Between a vacuum pump's cylinder and its head sits a plate with one inlet and one exhaust valve. Datum: the cylinder's axis, y to the rear.
- Cylinder below: 75 mm bore, flange 83.9 mm, sealed by a 77 x 2 mm O-ring. The flange lies flush in the top of a 108 mm square spacer, through which the screws pass.
- Head above: intake chamber in front, exhaust behind, sealed by a 2 mm silicone cord. The cord loops 102 x 83 mm, with a bar across y 0 and a 9 mm ring in its middle.
- M5 screws at ±32 x ±48 mm; a 4 mm dowel at y 48. The block is 110 mm square at most.
- Valves: reeds 14 mm wide, 40 mm long, 0.15 mm thick, under 1 mm stops. An M3 screw holds each, 28 mm from its port's centre. They lift 4°, from a line 5 mm from the screw.
- The piston comes within 0.40 mm; only a 16 mm recess on its axis gives more room.
- Cooling air should escape sideways below the plate.
- 20,000 a year, at about 80 °C.

Outside the 16 mm recess nothing may hang into the piston's space, so each reed lies in a pocket whose seat slopes by the reed's own 4° lift. The free part of the stop then lies level, 0.1 mm below the face. The inlet screw sits on the axis, over the piston's recess, and its port at y -28. The exhaust port is at y 20.

The plate is die-cast A380, 108 mm square and 6 mm thick, faced on both sides. The sloping pockets are milled. They are 14.2 mm wide, which keeps the reeds over their 10 mm ports, and open into 18 mm wells so that air passes the tips.

Both seal grooves are cast 1.5 mm deep: a 2 mm seal is squeezed by 25%, and 3 mm of metal remains between them. The lower groove's inner wall is 77.5 mm across, so the O-ring grips it while the plate is lowered. Upright walls would drag in the die, so the upper groove's have 3° of draft, like the lower groove's; the upper groove widens from 2.7 mm at its floor to 2.9 mm at the face.

Underneath, only a round pad and four screw pads touch. Elsewhere a 1.5 mm gap lets cooling air out.

The part in build123d (millimetres):

```python
"""Valve plate. A pocket keeps each reed and its stop over the port; the air passes them in a well round the tip."""

from functools import cache
from math import radians, tan
from build123d import *

DRAFT, CORE_DRAFT, GROOVE_DRAFT, STOCK = 1, 2, 3, 0.4
BLOCK, CORNER = 108, 3
PLATE_T, PLATE_PAD = 6, 1.5
SCREW_X, SCREW_Y = 32, 48
DOWEL_D = 4
DOWEL_Y = SCREW_Y
FLANGE_D = 84
SEAL_D, SEAL_STRETCH, CORD, GROOVE_W, GROOVE_H = 77, 0.5, 2, 2.7, 1.5  # the ring grips its groove's inner wall
GASKET_L, GASKET_W = 102, 83
REED_L = 28
REED_W = 14
REED_T = 0.15
REED_ROOT = 5
VALVE_D = 10
STOP_T = 1
REED_LIFT = 4
POCKET_W, POCKET_H, WELL_D = REED_W + 0.2, REED_T + STOP_T + 0.1, 18
EXHAUST_Y = 20
HEAD_SCREWS = [(i * SCREW_X, j * SCREW_Y) for j in (-1, 1) for i in (-1, 1)]
SUNK = Pos(REED_ROOT, 0, -POCKET_H) * Rot(0, REED_LIFT, 0) * Pos(-REED_ROOT, 0, 0)
INLET_SEAT, EXHAUST_SEAT = Rot(0, 0, -90) * Rot(180, 0, 0) * SUNK, Pos(-REED_L / 2, EXHAUST_Y, PLATE_T) * SUNK
UP = (Align.CENTER, Align.CENTER, Align.MIN)
CUT = Mode.SUBTRACT


def lean(length, angle=DRAFT):
    return length * tan(radians(angle))


def facing(origin, way):
    """A plane that looks along a main axis; its x is the piece's x, or y if it looks along x."""
    return Plane(origin, x_dir=(0, 1, 0) if way[0] else (1, 0, 0), z_dir=way)


def pins(places, way, d, length, mode=Mode.ADD, draft=CORE_DRAFT):
    """Drafted bosses or cored holes, which narrow along way."""
    with Locations(*[facing(p, way) for p in places]):
        Cone(d / 2, d / 2 - lean(length, draft), length, align=UP, mode=mode)


def turned(*outline):
    """A solid of revolution about z from (radius, z) corners."""
    with BuildPart() as body:
        with BuildSketch(Plane.XZ):
            Polygon(*outline, align=None)
        revolve(axis=Axis.Z)
    return body.part


def gasket_groove():
    """A loop with a bar between the two chambers; the bar rings the inlet reed's screw. All walls are drafted, and GROOVE_W is the floor's width."""
    floor, width = PLATE_T - GROOVE_H, GROOVE_W + 2 * lean(CORD, GROOVE_DRAFT)
    mouth = facing((0, 0, floor + CORD), (0, 0, -1))
    with BuildPart() as groove:
        with BuildSketch(mouth):
            RectangleRounded(GASKET_L + width, GASKET_W + width, 6 + width / 2)
        extrude(amount=CORD, taper=GROOVE_DRAFT)
        with BuildSketch(Plane.XY.offset(floor)):
            RectangleRounded(GASKET_L - GROOVE_W, GASKET_W - GROOVE_W, 6 - GROOVE_W / 2)
        extrude(amount=CORD, taper=GROOVE_DRAFT, mode=CUT)
        with BuildSketch(mouth):
            Rectangle(GASKET_L, width)
        extrude(amount=CORD, taper=GROOVE_DRAFT)
        pins([mouth.origin], (0, 0, -1), 9 + width, CORD, draft=GROOVE_DRAFT)
        pins([(0, 0, floor)], (0, 0, 1), 9 - GROOVE_W, CORD, CUT, GROOVE_DRAFT)
    return groove.part


@cache
def plate_casting():
    groove, inner, outer = gasket_groove(), (SEAL_D + SEAL_STRETCH) / 2, (SEAL_D + SEAL_STRETCH) / 2 + GROOVE_W
    with BuildPart() as plate:
        with BuildSketch(facing((0, 0, PLATE_T + STOCK), (0, 0, -1))):
            RectangleRounded(BLOCK, BLOCK, CORNER)
        extrude(amount=PLATE_T - PLATE_PAD + STOCK, taper=CORE_DRAFT)
        pins([(0, 0, PLATE_PAD)], (0, 0, -1), FLANGE_D + 4, PLATE_PAD + STOCK, draft=5)
        with BuildSketch(facing((0, 0, PLATE_PAD), (0, 0, -1))):  # cooling air leaves between the pads
            with Locations(HEAD_SCREWS):
                RectangleRounded(18, 11.5, 2)
        extrude(amount=PLATE_PAD + STOCK, taper=5)
        add(turned((inner - 0.1, -STOCK), (outer + 0.1, -STOCK), (outer, GROOVE_H), (inner, GROOVE_H)), mode=CUT)
        add(groove, mode=CUT)
    return plate.part


def reed_outline(width):
    """Round at both ends; the screw is at the origin and the port at REED_L."""
    root = REED_W / 2 - REED_ROOT
    with BuildSketch() as outline:
        with Locations(((root + REED_L) / 2, 0)):
            SlotCenterToCenter(REED_L - root, width)
    return outline.sketch


pocket = reed_outline(POCKET_W)
with BuildPart() as plate:
    add(plate_casting())
    Box(2 * BLOCK, 2 * BLOCK, PLATE_T, align=UP, mode=Mode.INTERSECT)
    for places, d in ((HEAD_SCREWS, 5.5), ([(0, DOWEL_Y)], DOWEL_D + 0.2)):
        with Locations(places):
            Hole(d / 2)
    for seat in (INLET_SEAT, EXHAUST_SEAT):
        with BuildSketch(Plane(seat)):
            add(pocket)
            with Locations((REED_L, 0)):
                Circle(WELL_D / 2)
        extrude(amount=PLATE_T, mode=CUT)
        for x, d in ((0, 3), (REED_L, VALVE_D)):
            with Locations(seat * Pos(x, 0, 0)):
                Hole(d / 2)

result = plate.part
```
